This part turns air pressure into the clamping force of a robot tool changer. Air at 0.4 to 0.7 MPa drives it both ways in a 50 mm cylinder whose floor lies 31 mm behind the coupling face, our datum. It moves 13 mm, guided in a 32 mm bore from -11 to +21; the guide's end face at -11 stops it when locked without a tool, the state for which the locked sizes below hold. On a tool the balls stop it about 1.5 mm sooner.

Four 12 mm balls on the diagonals and four 10 mm balls on the axes sit in radial holes at +10. Locking must push their centres to 21.6 and 20.7 mm from the axis; release must let them sink to 18.5 and 19.5 mm. The large balls clamp a 45° seat in the tool and should pull 3.5 kN at 0.5 MPa before friction. Each can press back with 1.35 kN at full pressure. Without air, the payload of 40 kg, tool included and centred 100 mm from the coupling face, must not force the lock open. A 23 mm spring, 35 mm long when locked, stands at -32.5. A 3 mm dowel at radius 20.5, -22.5°, stops rotation. Quantity: 1,200 yearly.

Piston, rod and cam are one turned piece of 16MnCr5. The balls need a hard surface, so it is case hardened; rod and arms are ground, then nickel plated with the ball tracks masked.

At 0.5 MPa the air gives 982 N. A 15° taper multiplies that to 3.7 kN before the spring adds its share. Ahead of it lies a land parallel to the axis, 1.6 mm long between its blends: a ball resting there can't drive the piston back when air fails. A 30° ramp in front throws the balls out quickly.

The large balls run in tracks of 8 mm radius, which spread the contact better than a plain cone. Between the ramps stand four arms, whose rounded lead lifts the small balls.

The 49.8 mm head carries the seal. A 24 mm bore takes the spring and leaves a 4 mm rod wall. The dowel's hole is blind, so no air passes the head.

The model, in CadQuery:

```python
"""Piston. Piston, rod and cam in one."""

import math
import cadquery as cq

EDGE = 0.4
DRILL_POINT = 118
BORE_FLOOR = -31
STROKE = 13
GROOVE_W = 2.7
PISTON_GROOVE_D = 46.6
PISTON_GROOVE_Z = -14.35
CAGE_BORE = 32
SPIGOT_END = -11
LOCK_ANGLES = (45, 135, 225, 315)
CAM_FRONT, LAND_D, CAM_EDGE = 20.5, 30.5, 0.5
RAMP_W, RAMP_CORNER, RAMP_FOOT = 12.6, 2.5, 9.4
RECESS_D, RECESS_DEPTH = 15.5, 11
RAMP_ANGLE, TAPER_ANGLE, LAND_END, GUIDE_D = 30, 15, 11.2, 31.95
FOOT_DEPTH = 1.2  # each ramp starts from a flat floor, whose knee keeps a released ball in its hole
NOSE_BLEND = 3  # between the land and the lead of the arms, which lifts the catch balls
TRACK_R, TRACK_DEPTH, TRACK_BLEND = 8, 0.3, 4  # contact pressure 3.1 GPa on the taper at 0.7 MPa, 2.8 on the blend under the payload
TRACK_LAND_FRONT, TRACK_LAND_END = 14.2, 11.5
TRACK_FLOOR = LAND_D / 2 - TRACK_DEPTH
RAMP, TAPER = math.radians(RAMP_ANGLE), math.radians(TAPER_ANGLE)
TAPER_END = LAND_END - (GUIDE_D - LAND_D) / 2 / math.tan(TAPER)
RAMP_END = TRACK_LAND_FRONT + (TRACK_BLEND + TRACK_DEPTH) * math.tan(RAMP / 2)
HEAD_D, HEAD_FRONT, HEAD_BACK, HEAD_EDGE = 49.8, -11.5, -17, 0.4
COLLAR_D, HEEL_D = 36, 29  # the stops at both ends leave the air room to get at the head
HEEL_END = BORE_FLOOR + STROKE
SPRING_BORE_D = 24
SPRING_BORE_END = 2.5
DOWEL_RADIUS = 20.5
DOWEL_ANGLE = -22.5
DOWEL_SEAT_D, DOWEL_SEAT_DEPTH, DOWEL_DRILL_D, DOWEL_DRILL_DEPTH = 2.97, 4.1, 2.85, 4.6  # blind, so that no air passes the head
DOWEL_AT = (DOWEL_RADIUS * math.cos(math.radians(DOWEL_ANGLE)), DOWEL_RADIUS * math.sin(math.radians(DOWEL_ANGLE)))


def point_length(d):
    """Length of a twist drill's cone."""
    return d / 2 / math.tan(math.radians(DRILL_POINT / 2))


def ramp_line():
    """Foot, knee and run-out of a ramp as (radius, z)."""
    floor = CAM_FRONT - FOOT_DEPTH
    return [(RAMP_FOOT, floor), (LAND_D / 2 - (floor - RAMP_END) * math.tan(RAMP), floor), (LAND_D / 2, RAMP_END)]


def track_line():
    """Corners of a track's floor as (radius, z), from the cam's face to where the taper runs out of the guide."""
    corner, out = TRACK_LAND_FRONT + TRACK_BLEND * math.tan(RAMP / 2), CAGE_BORE / 2 + TRACK_DEPTH
    return [(TRACK_FLOOR - (CAM_FRONT - corner) * math.tan(RAMP), CAM_FRONT), (TRACK_FLOOR, corner), (TRACK_FLOOR, TRACK_LAND_END),
            (out, TRACK_LAND_END - (out - TRACK_FLOOR) / math.tan(TAPER))]


def drilling(d, depth):
    """What a drill takes out below z = 0."""
    return (
        cq.Workplane("XZ")
        .polyline([(0, 0), (d / 2, 0), (d / 2, -depth), (0, -depth - point_length(d))])
        .close()
        .revolve(360, (0, 0, 0), (0, 1, 0))
    )


def ramp():
    """What the end mill takes out of the cam for one approach ramp, on the +X side."""
    foot, knee, end = (cq.Vector(r, 0, z) for r, z in ramp_line())
    cut = (
        cq.Workplane("XY", origin=foot.toTuple())
        .rect(RAMP_W, RAMP_W, centered=(False, True))
        .extrude(FOOT_DEPTH)
        .edges("|Z")
        .fillet(RAMP_CORNER)
    )
    mill = cut.faces("<Z").val().translate(knee - foot)
    return cut.union(cq.Workplane(obj=cq.Solid.extrudeLinear(mill, end - knee)))


def track():
    """What the ball mill takes out for one track, on the +X side."""
    start, corner, land_end, out = track_line()
    blend, turn = TRACK_BLEND * math.tan(RAMP / 2), TRACK_R * math.tan(TAPER / 2)
    floor = (
        cq.Workplane("XZ")
        .moveTo(*start)
        .lineTo(corner[0] - blend * math.sin(RAMP), corner[1] + blend * math.cos(RAMP))
        .tangentArcPoint((corner[0], corner[1] - blend), relative=False)
        .lineTo(land_end[0], land_end[1] + turn)
        .tangentArcPoint((land_end[0] + turn * math.sin(TAPER), land_end[1] - turn * math.cos(TAPER)), relative=False)
        .lineTo(*out)
        .wire()
    )
    depth = TRACK_R / 4
    half_width = math.sqrt(TRACK_R**2 - (TRACK_R - depth) ** 2)
    section = cq.Plane(
        origin=(start[0], 0, start[1]),
        xDir=(math.cos(RAMP), 0, math.sin(RAMP)),
        normal=(math.sin(RAMP), 0, -math.cos(RAMP)),
    )
    return (
        cq.Workplane(section)
        .moveTo(depth, -half_width)
        .threePointArc((0, 0), (depth, half_width))
        .close()
        .sweep(floor)
    )


head, front, back = HEAD_D / 2, PISTON_GROOVE_Z + GROOVE_W / 2, PISTON_GROOVE_Z - GROOVE_W / 2
nose = CAM_FRONT - CAM_EDGE / math.tan(RAMP)
piston = (
    cq.Workplane("XZ")
    .polyline([
        (0, CAM_FRONT), (LAND_D / 2 - CAM_EDGE, CAM_FRONT), (LAND_D / 2, nose), (LAND_D / 2, LAND_END),
        (GUIDE_D / 2, TAPER_END), (GUIDE_D / 2, SPIGOT_END), (COLLAR_D / 2, SPIGOT_END), (COLLAR_D / 2, HEAD_FRONT),
        (head - HEAD_EDGE, HEAD_FRONT), (head, HEAD_FRONT - HEAD_EDGE), (head, front), (PISTON_GROOVE_D / 2, front),
        (PISTON_GROOVE_D / 2, back), (head, back), (head, HEAD_BACK + HEAD_EDGE), (head - HEAD_EDGE, HEAD_BACK),
        (HEEL_D / 2, HEAD_BACK), (HEEL_D / 2, HEEL_END), (SPRING_BORE_D / 2 + EDGE, HEEL_END), (SPRING_BORE_D / 2, HEEL_END + EDGE),
        (SPRING_BORE_D / 2, SPRING_BORE_END), (0, SPRING_BORE_END)])
    .close()
    .revolve(360, (0, 0, 0), (0, 1, 0))
    .edges(cq.selectors.NearestToPointSelector((0, 0, nose)))
    .fillet(NOSE_BLEND)
    .cut(drilling(RECESS_D, RECESS_DEPTH).translate((0, 0, CAM_FRONT)))
)
for angle in LOCK_ANGLES:
    piston = piston.cut(ramp().rotate((0, 0, 0), (0, 0, 1), angle))
    piston = piston.cut(track().rotate((0, 0, 0), (0, 0, 1), angle))

result = (
    piston.copyWorkplane(cq.Workplane("XY", origin=(0, 0, HEAD_FRONT)))
    .pushPoints([DOWEL_AT])
    .cboreHole(DOWEL_DRILL_D, DOWEL_SEAT_D, DOWEL_SEAT_DEPTH, DOWEL_DRILL_DEPTH)
)
```
